In a bump-and-go toy, an upright shaft carries the drive down to the wheels. This gear turns that shaft.

- It is driven by a 9-tooth spur pinion of module 0.5, shifted out by 0.4 of the module, on a parallel axis 7.45 mm away. The shaft must turn at 9/20 of the pinion's speed.
- The shaft is steel. Its knurled 2 mm end rises from a 2.5 mm shoulder, and the gear sits on that shoulder and must not slip.
- The pinion's teeth begin 0.1 mm below the shoulder and end 3.8 mm above it, where a disc of 11.8 mm diameter begins on the pinion's axis.
- Torque on this gear is 9 mN m when the drive wheels slip. Worst is a jam of the wheels: about 55 mN m, until the motor's fuse opens.
- Greased, indoors. 200,000 a year.

The speed ratio and the 9-tooth mate fix 20 teeth of module 0.5. Their 5 mm pitch radius, the pinion's 2.25 mm and its 0.2 mm shift add up to the 7.45 mm between axes, so this gear needs no shift of its own. The teeth are 0.06 mm thin, for backlash.

When the wheels slip, tooth force is 9 N mm / 5 mm = 1.8 N. Over a face of 2 mm that gives about 5.6 MPa at the root, which is little for acetal. In a jam it is 55 N mm / 5 mm = 11 N and about 34 MPa, roughly half of acetal's yield stress, which the teeth can bear until the fuse opens. I injection mould it with all teeth in one mould half.

The grip on the shaft needs more length than the teeth do. A hub of 4.4 mm diameter extends the 1.96 mm press bore to 2.7 mm, and still leaves 1.1 mm under the disc. The bore has a lead-in on the side that goes on first.

Less the lead-in, 2.2 mm of the bore grips. The press alone holds about 90 N mm when new, but perhaps half of that once the acetal has relaxed, which is less than a jam's 55 N mm. Then the knurl must hold, and that is still to be tried on aged gears.

The lead-in is only 0.1 mm wide, because it takes its room from the gear's seat. Its mouth of 2.16 mm still clears the shaft's 2 mm end, and leaves a ring 0.17 mm wide to sit on the 2.5 mm shoulder. A lead-in of 0.2 mm would open to 2.36 mm and leave a ring of only 0.07 mm, which the press can crush.

CAD program (CadQuery, mm):

```python
"""Turntable gear."""

import math
import cadquery as cq

SHAFT_TIGHT = 1.96
LEAD_IN, LEAD_IN_DEEP = 0.1, 0.5  # at the mouth of a bore; narrow, to leave a seat on the shaft's shoulder

TEETH, MODULE = 20, 0.5
SPUR_WIDE = 2
SPUR_HUB = 2.7


def make_teeth(count, module, width):
    """Involute spur teeth, 20 degrees, with a tooth on the x axis. The wheels take the backlash."""
    pitch, pressure = count * module / 2, math.radians(20)
    base, root, tip = pitch * math.cos(pressure), pitch - 1.15 * module, pitch + module
    thick = module * (math.pi / 2 - 0.12)
    foot = max(root, base)

    def flank(r, hand, k):
        roll = math.acos(min(base / r, 1))
        half = thick / (2 * pitch) + math.tan(pressure) - pressure - math.tan(roll) + roll
        angle = 2 * math.pi * k / count + hand * half
        return r * math.cos(angle), r * math.sin(angle)

    middle = (foot + tip) / 2
    outline = cq.Workplane("XY").moveTo(*flank(root, -1, 0))
    for k in range(count):
        outline = (
            outline.lineTo(*flank(foot, -1, k))
            .threePointArc(flank(middle, -1, k), flank(tip, -1, k))
            .lineTo(*flank(tip, 1, k))
            .threePointArc(flank(middle, 1, k), flank(foot, 1, k))
            .lineTo(*flank(root, 1, k))
        )
        if k < count - 1:
            outline = outline.lineTo(*flank(root, -1, k + 1))
    return outline.close().extrude(width)


def make_turntable_gear():
    """Pressed on down to the upright shaft's shoulder."""
    hub = cq.Workplane("XY").workplane(offset=SPUR_WIDE).circle(4.4 / 2).extrude(SPUR_HUB - SPUR_WIDE)
    bore = (
        cq.Workplane("XZ")
        .polyline([
            (0, 0),
            (SHAFT_TIGHT / 2 + LEAD_IN, 0),
            (SHAFT_TIGHT / 2, LEAD_IN_DEEP),
            (SHAFT_TIGHT / 2, SPUR_HUB),
            (0, SPUR_HUB),
        ])
        .close()
        .revolve(360, (0, 0, 0), (0, 1, 0))
    )
    return make_teeth(TEETH, MODULE, SPUR_WIDE).union(hub).cut(bore)


result = make_turntable_gear()
```
